A hole in the side of a drill chuck's turning sleeve lets the bearing balls in. This part closes it, and comes out again when the chuck is cleaned.

The sleeve is 38 mm in diameter there. The hole is tapped M5 x 0.5 and has a flat seat, 6 mm across and 0.5 mm deep. Take that seat as datum: the hole's full thread ends 2.15 mm below it and runs out from there; the balls run past 2.75 mm below it and must never be touched. The outside must not catch a hand.

The balls don't press on it. It sees only vibration, oil and spin, up to 4,000 rpm at about 17 mm radius. Users have ordinary hexagon keys. Yearly need: 6,000.

With no working load, the plug can be free-cutting steel 11SMnPb30, turned and threaded from bar and blackened. It weighs about 0.4 g, so at 4,000 rpm it pulls outward with only about 1 N; thread lock holds it against vibration.

The head sets the depth. It is 5.8 mm across and 0.5 mm high, which brings its middle level with the sleeve; at the sides, where the sleeve curves away, its chamfered edge stands 0.2 mm proud. The shank is 2.6 mm long and so ends 0.15 mm clear of the balls. A 4.2 mm neck under the head relieves the thread, so the head seats fully, and a 0.45 mm chamfer starts the fine thread and keeps the tip clear of the hole's run-out.

The socket is 2.05 mm across flats and 1.6 mm deep for a 2 mm key. It is broached over a pilot hole of 2.1 mm, 2 mm deep, which gives the chips somewhere to go and leaves 1.1 mm of floor.

The part in build123d (millimetres):

```python
"""Plug."""

from build123d import *

BORE_D = 28  # the sleeve's bore, and the circle of the balls
BALL_D = 3.5
FINE_EDGE = 0.2
BAND_D = 38
PLUG_D = 6
PLUG_THREAD_D = 5
SEAT_DEPTH = 0.5
SEAT_R = BAND_D / 2 - SEAT_DEPTH
PLUG_HEAD_D = PLUG_D - 0.2
PLUG_L = SEAT_R - (BORE_D + BALL_D) / 2 - 0.15  # it ends just clear of the balls
PLUG_NECK_D, PLUG_NECK_L, PLUG_CHAMFER = 4.2, 0.85, 0.45
HEX_AF, HEX_DEPTH, PILOT_D, PILOT_DEPTH = 2.05, 1.6, 2.1, 2  # socket for a 2 mm ISO 2936 key
PLUG_TIP = [(PLUG_THREAD_D / 2 - PLUG_CHAMFER, -PLUG_L), (PLUG_THREAD_D / 2, PLUG_CHAMFER - PLUG_L)]

with BuildPart() as plug:
    with BuildSketch(Plane.XZ):
        Polygon((0, -PLUG_L), *PLUG_TIP, (PLUG_THREAD_D / 2, -PLUG_NECK_L), (PLUG_NECK_D / 2, -PLUG_NECK_L),
                (PLUG_NECK_D / 2, 0), (PLUG_HEAD_D / 2, 0), (PLUG_HEAD_D / 2, SEAT_DEPTH - FINE_EDGE),
                (PLUG_HEAD_D / 2 - FINE_EDGE, SEAT_DEPTH), (0, SEAT_DEPTH), align=None)
    revolve(axis=Axis.Z)
    with BuildSketch(Plane.XY.offset(SEAT_DEPTH)):  # hexagon socket over its pilot hole
        RegularPolygon(HEX_AF / 2, 6, major_radius=False)
    extrude(amount=-HEX_DEPTH, mode=Mode.SUBTRACT)
    with Locations((0, 0, SEAT_DEPTH)):
        Hole(PILOT_D / 2, PILOT_DEPTH)

result = plug.part
```
